- Covers the junction block on a robot's elbow and lets the harness in.
- Datum: x along the forearm, z up, y across; the cover sits on a gasket at y = −100 and lies toward −y.
- Seat: corners (x, z) at (150, 79), (299, 79), (299, −72) and (150, −104), with radii of 44 to 56 mm.
- M5 threads at (194, 70), (236, 70), (290, 18), (290, −22), (233, −77) and (159, 24).
- The block inside fills x 212 to 256 and z ±52, out to y = −152.
- The harness's 30 mm sleeve enters through a grommet for a 44 mm hole, centred at (144, −146, −92), heading forward and up at 43°.
- The sleeve tugs as the elbow swings. Spatter, IP54.
- 400 a year.

The slanting inlet rules out a folded sheet box: it would need a welded-on pipe. A sand casting in A356 makes hood and spout as one, with one core for the room and another for the spout.

The hood is 76 mm high with 4.5 mm of wall at its top, which leaves about 19 mm over the block for bending leads. Its sides have 3° of draft and a 33 mm rounding. The spout is 58 mm outside. Its 44 mm hole is 12 mm long and then widens, so the grommet swells behind it and resists the sleeve's pull.

The screws stay outside the sealed room, in solid columns. Their heads would stand on the rounding, so I seat them 48 mm up, in notches 10 mm wide. Only the rim, notches and holes are machined; then it is painted.

The columns have 1° of draft, from 19 mm thick at the rim to 21.3 mm where they run into the hood's rounding, 66 mm up. On straight ones the room's core would tear as it leaves its box.

The model, in build123d:

```python
"""Side cover."""

import math
from functools import cache
from build123d import *

CLEAR = {3: 3.4, 4: 4.5, 5: 5.5, 6: 6.6, 8: 9, 10: 11, 12: 13.5, 14: 15.5}  # clearance holes
WAYS = {"+X": (1, 0, 0), "-X": (-1, 0, 0), "+Y": (0, 1, 0), "-Y": (0, -1, 0), "+Z": (0, 0, 1), "-Z": (0, 0, -1)}
DOWN = (Align.CENTER, Align.CENTER, Align.MAX)
CUT = Mode.SUBTRACT


def polar(radius, angle, centre=(0, 0)):
    return centre[0] + radius * math.cos(math.radians(angle)), centre[1] + radius * math.sin(math.radians(angle))


def lift(axis, level, point):
    """The point at a level of an axis; point gives the other two coordinates in their order."""
    k = "XYZ".index(axis[-1])
    return (*point[:k], level, *point[k:2])


def facing(way, level, point=(0, 0)):
    """A place on a face, its z pointing out of the face."""
    return Location(Plane(lift(way, level, point), x_dir=(0, 1, 0) if way[1] == "X" else (1, 0, 0), z_dir=WAYS[way]))


def spots(way, level, points):
    return [facing(way, level, p) for p in points]


def rounded_wire(corners, axis="Z", level=0, inset=0):
    """A closed outline through corners (a, b[, radius]), moved inward by inset."""
    pts = [Vector(*c[:2]) for c in corners]
    hand = math.copysign(1, sum(a.cross(b).Z for a, b in zip(pts, pts[1:] + pts[:1])))
    at, runs = (lambda p: lift(axis, level, (p.X, p.Y))), []
    for k, p in enumerate(pts):
        a, b = (p - pts[k - 1]).normalized(), (pts[(k + 1) % len(pts)] - p).normalized()
        turn = math.atan2(a.cross(b).Z, a.dot(b))
        left = Vector(-a.Y - b.Y, a.X + b.X).normalized()
        p = p + left * (hand * inset / math.cos(turn / 2))
        radius = max(corners[k][2] - inset * hand * math.copysign(1, turn), 1.5) if len(corners[k]) > 2 else 0
        reach, sag = radius * abs(math.tan(turn / 2)), radius * (1 / math.cos(turn / 2) - 1)
        runs.append((p - a * reach, p + left * math.copysign(sag, turn), p + b * reach) if radius else (p,))
    edges = []
    for run, following in zip(runs, runs[1:] + runs[:1]):
        edges += [Edge.make_three_point_arc(*map(at, run))] if len(run) > 1 else []
        edges.append(Edge.make_line(at(run[-1]), at(following[0])))
    return Wire(edges)


def pear_wire(pear, axis="Z", level=0, inset=0):
    """Two circles (centre, radius, centre, radius) and their outer tangents."""
    c1, r1, c2, r2 = pear[0], pear[1] - inset, pear[2], pear[3] - inset
    way, spread = math.degrees(math.atan2(c2[1] - c1[1], c2[0] - c1[0])), math.degrees(math.acos((r1 - r2) / math.dist(c1, c2)))
    one, two = ([lift(axis, level, polar(r, way + t, c)) for t in turns] for c, r, turns in ((c1, r1, (spread, 180, -spread)), (c2, r2, (-spread, 0, spread))))
    return Wire([Edge.make_three_point_arc(*one), Edge.make_line(one[2], two[0]), Edge.make_three_point_arc(*two), Edge.make_line(two[2], one[0])])


def sketch(outline, axis="Z", level=0, inset=0):
    """The face inside a list of corners, or inside a pear."""
    return Face((pear_wire if isinstance(outline, tuple) else rounded_wire)(outline, axis, level, inset))


def slab(outline, axis, start, end, taper=0, edge=0, inset=0):
    """An outline extruded along an axis, with draft, and its far edge rounded."""
    way, face = Vector(WAYS[("+" if end > start else "-") + axis]), sketch(outline, axis, start, inset)
    face = face if face.normal_at().dot(way) > 0 else -face
    with BuildPart() as part:
        extrude(face, amount=abs(end - start) + 2 * bool(taper) + abs(end - start) * 0.05 * bool(taper), taper=taper)
        if taper:
            split(bisect_by=Plane(lift(axis, end, (0, 0)), z_dir=way), keep=Keep.BOTTOM)
        if edge:
            fillet(part.faces().sort_by(Axis((0, 0, 0), way))[-1].edges(), edge)
    return part.part


def rod(d, axis, start, end, centre=(0, 0), taper=0):
    """A cylinder along an axis; with draft, a cone that narrows toward its end."""
    plane, length = Plane(facing(("+" if end > start else "-") + axis, start, centre)), abs(end - start)
    return Solid.make_cone(d / 2, d / 2 - length * math.tan(math.radians(taper)), length, plane) if taper else Solid.make_cylinder(d / 2, length, plane)


def half_section(corners):
    """A sketch (r, z[, radius]) to revolve about Z."""
    return sketch(corners, "Y")


def spun(corners, way, centre=(0, 0)):
    """A half section (r, level[, radius]) revolved about an axis through centre."""
    return facing("+" + way, 0, centre) * Solid.revolve(half_section(corners), 360, Axis.Z).rotate(Axis.Z, 37)


def drill(places, d, depth):
    with Locations(*places):
        Cylinder(d / 2, depth, align=DOWN, mode=CUT)


SIDE_OUTLINE = [(150, 79, 44), (299, 79, 56), (299, -72, 56), (150, -104, 44)]
SIDE_FACE, SIDE_TOP = -100, -176
SIDE_SCREWS = [(194, 70), (236, 70), (290, 18), (290, -22), (233, -77), (159, 24)]
COVER_WALL = 4.5
COLUMN_D, COLUMN_DRAFT = 19, 1  # round the screws: thickness at the rim, and the degrees of draft by which they thicken toward the top, so that the core leaves its box
NOTCH, SIDE_NOTCHES = 10, (90, 90, 0, 0, -78, 180)  # room for the screws' heads: its width, and the way in which each is open
SIDE_SCREW_SEAT, SPOUT_AT, SPOUT_WAY, SPOUT_D, SPOUT_BORE = -148, (144, -146, -92), 43, 58, 44
SPOUT, SPOUT_ROOT = Pos(*SPOUT_AT) * Rot(0, -SPOUT_WAY, 0), [(14, 0), (28, 1), (48, 4), (70, 4)]  # it swells into the cover: from the mouth, and by how much


@cache
def side_cover_casting(stock=0):
    with BuildPart() as room:
        add(slab(SIDE_OUTLINE, "Y", SIDE_FACE, SIDE_TOP + COVER_WALL, 3, 29, COVER_WALL + 1))
        add(slab(SIDE_OUTLINE, "Y", SIDE_FACE, SIDE_FACE + 10, inset=COVER_WALL + 1))
        for point in SIDE_SCREWS:
            add(rod(COLUMN_D + 2 * (SIDE_FACE - SIDE_TOP) * math.tan(math.radians(COLUMN_DRAFT)), "Y", SIDE_TOP, SIDE_FACE + 11, point, COLUMN_DRAFT), mode=CUT)
    with BuildPart() as part:
        add(slab(SIDE_OUTLINE, "Y", SIDE_FACE, SIDE_TOP, 3, 33))
        if stock:
            add(slab(SIDE_OUTLINE, "Y", SIDE_FACE, SIDE_FACE + stock))
        add(SPOUT * spun([(0, 0), (SPOUT_D / 2, 0, 2), (SPOUT_D / 2, SPOUT_ROOT[0][0]), (0, SPOUT_ROOT[0][0])], "X"))
        add(SPOUT * Solid.make_loft([Wire.make_circle(SPOUT_D / 2 + swell, Plane(facing("+X", x, (swell, 0)))) for x, swell in SPOUT_ROOT]))
        add(room.part, mode=CUT)
        add(SPOUT * spun([(0, -1), (SPOUT_BORE / 2, -1), (SPOUT_BORE / 2, 12), (SPOUT_D / 2 - 6, 14), (SPOUT_D / 2 - 5, 56), (0, 56)], "X"), mode=CUT)
    return part.part


with BuildPart() as part:
    add(side_cover_casting())
    add([slab((p, NOTCH / 2, polar(16, way, p), NOTCH / 2), "Y", SIDE_SCREW_SEAT, SIDE_TOP) for p, way in zip(SIDE_SCREWS, SIDE_NOTCHES)], mode=CUT)
    drill(spots("-Y", SIDE_SCREW_SEAT, SIDE_SCREWS), CLEAR[5], SIDE_FACE - SIDE_SCREW_SEAT)

result = part.part
```
